Behind a servo motor's resolver a nut turns at 1,500 rpm, close to loose wiring. This part keeps the leads off it and holds two sockets. z runs rearward from the plate's bosses, +Y is up.
- Bosses: M3 cap screws at (±31, 0).
- Resolver: 36.83 mm across, to z = 13.6; the shaft ends at z = 20.6. Clamp screws below reach z = 4.5.
- Resolver leads: six of 1 mm, 4° apart, leaving radially at z = 5.6. Their middle may lie anywhere within 45° of +Y.
- Sockets: one centred over each screw, 10 mm wide, 7 mm deep, mouth toward −Y, with side lugs 12.8 mm apart along Y that take the plug's push and pull. They go in by hand from the rear, after the screws.
- Cover: inside roof at z = 24.5.
- 4,000 a year.

A cup with a wing on each side does all of it in one moulding of glass-filled nylon, and the mould needs no slides.

The cup's bore starts at 37.8 mm and leaves about 0.3 mm round the resolver at its far end. Its roof begins at z = 21.9, 1.3 mm past the shaft, and its top at 23.5 mm clears the cover. The rim starts at z = 5, just above the clamp screws. On top it is notched over 118°: 90° for the null, plus the width of six leads and a lead's pitch each side.

Each wing carries a cradle of two springy jaws, 1.1 mm thick and 12.6 mm long, so they fit between the socket's lugs. Barbs of 0.45 mm snap over the socket. Windows in the floor let the mould's core form their undersides. The screws sit in 6.5 mm counterbores below the cradle's floor, so the sockets lie over them.

The model, in CadQuery:

```python
"""Lead guard."""

import math
import cadquery as cq

BODY = 89
DRAFT = 2
ROOT_R = 0.5
WALL_DRAFT, SHUT_OFF = 0.6, 3.5
POLES = 8
RESOLVER_LEAD_PITCH = 4  # degrees between its six leads
NULL_TURN = 360 / (POLES / 2)  # its rotor is clamped at any angle, so its stator finds the null anywhere within one pole pair of the motor
GUARD_WALL, GUARD_BORE_D, GUARD_H, WING_Z, WING_W = 1.6, 37.8, 23.5, 5, 19
GUARD_NOTCH_ARC, GUARD_NOTCH_H = NULL_TURN + 7 * RESOLVER_LEAD_PITCH, 2.6  # it clears the resolver's leads at every null, with a pitch to spare on each side
GUARD_SCREW_X = 31
LEG_D = 9
LEG_BORE_D = 6.5
LEG_FLOOR = 1.8
JAW_T, JAW_L, JAW_PLAY, BARB, BARB_L, BARB_H, BARB_WINDOW = 1.1, 12.6, 0.1, 0.45, 2.2, 1.4, 1.2
SOCKET_W = 10
SOCKET_H = 7


def tan(degrees):
    return math.tan(math.radians(degrees))


def polar(r, degrees):
    return r * math.cos(math.radians(degrees)), r * math.sin(math.radians(degrees))


GUARD_SCREWS = [(GUARD_SCREW_X, 0), (-GUARD_SCREW_X, 0)]

CRADLE_Z, JAW_X = WING_Z + GUARD_WALL, SOCKET_W / 2 + JAW_PLAY
BARB_Z = CRADLE_Z + SOCKET_H + JAW_PLAY
BARB_YS = ((BARB_L - JAW_L) / 2, (JAW_L - BARB_L) / 2)


def guard_room():
    """The inside of the cup, with the notch for the resolver's leads on top, between the wings."""
    notch_r = GUARD_BORE_D / 2 + 2 * GUARD_WALL
    notch = (
        cq.Workplane("XY", origin=(0, 0, WING_Z))
        .moveTo(0, 0)
        .lineTo(*polar(notch_r, 90 - GUARD_NOTCH_ARC / 2))
        .threePointArc((0, notch_r), polar(notch_r, 90 + GUARD_NOTCH_ARC / 2))
        .close()
        .extrude(GUARD_NOTCH_H, taper=5)
    )
    return (
        cq.Workplane("XY", origin=(0, 0, WING_Z))
        .circle(GUARD_BORE_D / 2)
        .extrude(GUARD_H - GUARD_WALL - WING_Z, taper=1)
        .edges(">Z")
        .fillet(1)
        .union(notch)
    )


def barb_blades(back_draft):
    sections = []
    for z in (WING_Z, CRADLE_Z, BARB_Z):
        back, lean = [(BARB_Z - max(z, CRADLE_Z)) * tan(angle) + max(CRADLE_Z - z, 0) * tan(WALL_DRAFT) for angle in (back_draft, SHUT_OFF)]
        x1 = JAW_X + JAW_PLAY + back
        x0 = x1 - (BARB_WINDOW + back + lean)
        y = BARB_L / 2 + lean
        sections.append(cq.Wire.makePolygon([cq.Vector(x0, -y, z), cq.Vector(x1, -y, z), cq.Vector(x1, y, z), cq.Vector(x0, y, z)], close=True))
    blade = cq.Workplane(obj=cq.Solid.makeLoft(sections, True))
    blades = cq.Workplane("XY")
    for x, _ in GUARD_SCREWS:
        for y in BARB_YS:
            for turn in (0, 180):
                blades = blades.union(blade.rotate((0, 0, 0), (0, 0, 1), turn).translate((x, y, 0)))
    return blades


def barb_windows():
    """The core reaches through the cradles' floors to form the undersides of the barbs. Past the jaws' ends, the backs of its blades shut on steel."""
    on_steel, on_jaws = barb_blades(SHUT_OFF), barb_blades(WALL_DRAFT)
    jaws_room = cq.Workplane("XY").box(BODY, JAW_L, GUARD_H, centered=(True, True, False))
    return on_steel.cut(jaws_room).union(on_jaws)


def cradle_jaw():
    """The springy wall on the +X side of a socket, with two ribs whose tops stay as barbs."""
    top = BARB_Z + BARB_H
    root, toe = (JAW_X + JAW_T + 0.1, CRADLE_Z), JAW_X + JAW_T + 0.1 + ROOT_R
    section = (
        cq.Sketch()
        .polygon([(JAW_X, WING_Z), (toe, WING_Z), (toe, CRADLE_Z), root, (JAW_X + JAW_T - 0.1, top), (JAW_X + 0.1, top), (JAW_X, CRADLE_Z), (JAW_X, WING_Z)])
        .vertices(cq.selectors.NearestToPointSelector((*root, 0)))
        .fillet(ROOT_R)
    )
    jaw = cq.Workplane("XZ").placeSketch(section).extrude(JAW_L / 2, both=True)
    for y in BARB_YS:
        rib = (
            cq.Workplane("XZ", origin=(0, y, 0))
            .polyline([(JAW_X - BARB, CRADLE_Z), (JAW_X + JAW_T / 2, CRADLE_Z), (JAW_X + JAW_T / 2, top), (JAW_X + 0.2, top), (JAW_X - BARB, BARB_Z + 0.3)])
            .close()
            .extrude(BARB_L / 2, both=True)
        )
        jaw = jaw.union(rib)
    return jaw


room, windows, jaw = guard_room(), barb_windows(), cradle_jaw()

cup_r = GUARD_BORE_D / 2 + GUARD_WALL
cup = (
    cq.Workplane("XY", origin=(0, 0, WING_Z))
    .circle(cup_r)
    .extrude(GUARD_H - WING_Z, taper=1)
    .edges(">Z")
    .fillet(1 + GUARD_WALL)
)
wing_section = cq.Sketch().rect(2 * (GUARD_SCREW_X + JAW_X + JAW_T + 0.7), WING_W).vertices().fillet(2)
wings = cq.Workplane("XY", origin=(0, 0, WING_Z)).placeSketch(wing_section).extrude(GUARD_WALL, taper=DRAFT)
legs = cq.Workplane("XY").pushPoints(GUARD_SCREWS).circle(LEG_D / 2 - WING_Z * tan(1)).extrude(WING_Z, taper=-1)

guard = (
    cup.union(wings)
    # where the cup stands on the wings
    .edges(cq.selectors.BoxSelector((-cup_r, -WING_W / 3, CRADLE_Z - 0.1), (cup_r, WING_W / 3, CRADLE_Z + 0.1)))
    .fillet(ROOT_R)
    .union(legs)
    .edges("%CIRCLE")
    .filter(lambda e: abs(e.radius() - LEG_D / 2) < 0.01)
    .fillet(ROOT_R)
)
for x, _ in GUARD_SCREWS:
    for turn in (0, 180):
        guard = guard.union(jaw.rotate((0, 0, 0), (0, 0, 1), turn).translate((x, 0, 0)))

leg_bores = (
    cq.Workplane("XY", origin=(0, 0, LEG_FLOOR))
    .pushPoints(GUARD_SCREWS)
    .circle(LEG_BORE_D / 2)
    .extrude(CRADLE_Z - LEG_FLOOR, taper=-1)
)
screw_holes = cq.Workplane("XY").pushPoints(GUARD_SCREWS).circle(3.4 / 2).extrude(LEG_FLOOR)

result = guard.cut(leg_bores).cut(screw_holes).cut(room).cut(windows)
```
